One central 3/8-24 screw, tightened to about 60 N m, holds a mower's blade up against its drive, and this part sits between the screw's head (15.9 mm across flats) and the blade. From the screw's axis, the painted underside of the blade is flat for over 100 mm each way along its length and 28.5 mm across it, and two drive pins 32 mm out end 0.3 mm inside the blade. The paint beds in with use, and the screw must stay tight through vibration, wet grass and blows; 200,000 a year.

A stiff washer would lose its clamp load as the paint settles, because a short screw stretches very little. This plate is therefore a spring as well: 3 mm C45, blanked, pressed to a shallow bell with bent ends, pierced, hardened and zinc-flake coated.

The bell rises 0.8 mm between radii of 19 and 9.5 mm. A disc spring of these sizes needs roughly 20 kN to flatten. The screw gives about 60 / (0.2 × 0.0095) = 32 kN, so it presses the bell flat, and the bell pushes back when the paint gives by some hundredths. The real clamp load over time is to be tested.

The flat on top of the bell is about 17 mm across and carries the hexagon head, all but its corners. The hole is 10 mm.

Outside the bell the plate runs on to about 98 × 43 mm. It backs the blade beyond the two pin holes, which weaken it. As the bell goes flat, its section turns by about 0.8 / 9.5 = 0.084 rad, or 5°, and the plate outside turns with it, so that flat ends would stand about 1.1 mm off the blade at the pins and 2.5 mm at their tips. Both ends are therefore bent toward the blade beforehand, from 21 mm out, just clear of the bell. The bend is 6°, because the 2 mm between the bell's edge and the bend lift by 2 × 0.084 = 0.17 mm, and 5° would leave the ends that far off. At 6° the tips would reach 28 × 0.105 − 2.5 = 0.4 mm past the blade's face, so they press on it. The turn is worked out as for a plain disc, so the first plates are to be checked with a feeler gauge at 60 N m. The pins stop short of the blade's underside, so the plate needs no holes for them.

CAD program (FreeCAD, mm):

```python
"""Blade support. A spring plate with a bell under the screw's head, which keeps the screw tight as the paint beds in. Once tight, it lies on the blade's underside at z = 0, and z points down in the mower, toward the screw's head."""

import math

import FreeCAD as App
import Part
from FreeCAD import Vector

support_sheet, bell_r, bell_seat, bell_h = 3, 19, 9.5, 0.8
end_x, end_slope = 21, 0.105  # where the ends' bend starts, and its 6° toward the blade
blade_hole = 10


def rounded(points):
    """A flat face from its corners (x, y) or (x, y, radius)."""
    corners = []
    for i, p in enumerate(points):
        corner = Vector(p[0], p[1], 0)
        if len(p) == 2:
            corners.append((corner, None, corner))
            continue
        before, after = points[i - 1], points[(i + 1) % len(points)]
        back = (Vector(before[0], before[1], 0) - corner).normalize()
        ahead = (Vector(after[0], after[1], 0) - corner).normalize()
        half = back.getAngle(ahead) / 2
        length = p[2] / math.tan(half)
        middle = corner + (back + ahead).normalize() * (p[2] / math.sin(half) - p[2])
        corners.append((corner + back * length, middle, corner + ahead * length))

    edges = []
    for i, (start, middle, end) in enumerate(corners):
        edges.append(Part.LineSegment(corners[i - 1][2], start).toShape())
        if middle is not None:
            edges.append(Part.Arc(start, middle, end).toShape())
    return Part.Face(Part.Wire(edges))


def lathed(points):
    """A round body from its corners (r, z) or (r, z, radius)."""
    profile = rounded(points)
    profile.rotate(Vector(0, 0, 0), Vector(1, 0, 0), 90)
    return profile.revolve(Vector(0, 0, 0), Vector(0, 0, 1), 360)


def ends(lift):
    """All that lies under the same face of the bent ends; it clears the bell."""
    ridge, eaves = lift + end_slope * end_x, lift - end_slope * (80 - end_x)
    points = [(-80, -10), (80, -10), (80, eaves), (0, ridge), (-80, eaves), (-80, -10)]
    outline = Part.makePolygon([Vector(x, 30, z) for x, z in points])
    return Part.Face(outline).extrude(Vector(0, -60, 0))


def bell(lift):
    """All that lies under the support's inner face (lift 0) or its outer one."""
    return lathed([(0, -20), (90, -20), (90, lift), (bell_r, lift, 30 - lift), (bell_seat, bell_h + lift, 20 + lift), (0, bell_h + lift)]).common(ends(lift))


# drawn before the screw presses the bell and the bent ends flat
support = rounded([(-72, 0, 10), (0, -23, 30), (72, 0, 10), (0, 23, 30)])
support.translate(Vector(0, 0, -2 * support_sheet))
support = support.extrude(Vector(0, 0, 4 * support_sheet))
support = support.cut(Part.makeCylinder(blade_hole / 2, 6 * support_sheet, Vector(0, 0, -3 * support_sheet)))
support = support.common(bell(support_sheet)).cut(bell(0))

result = support
Part.show(result)
```
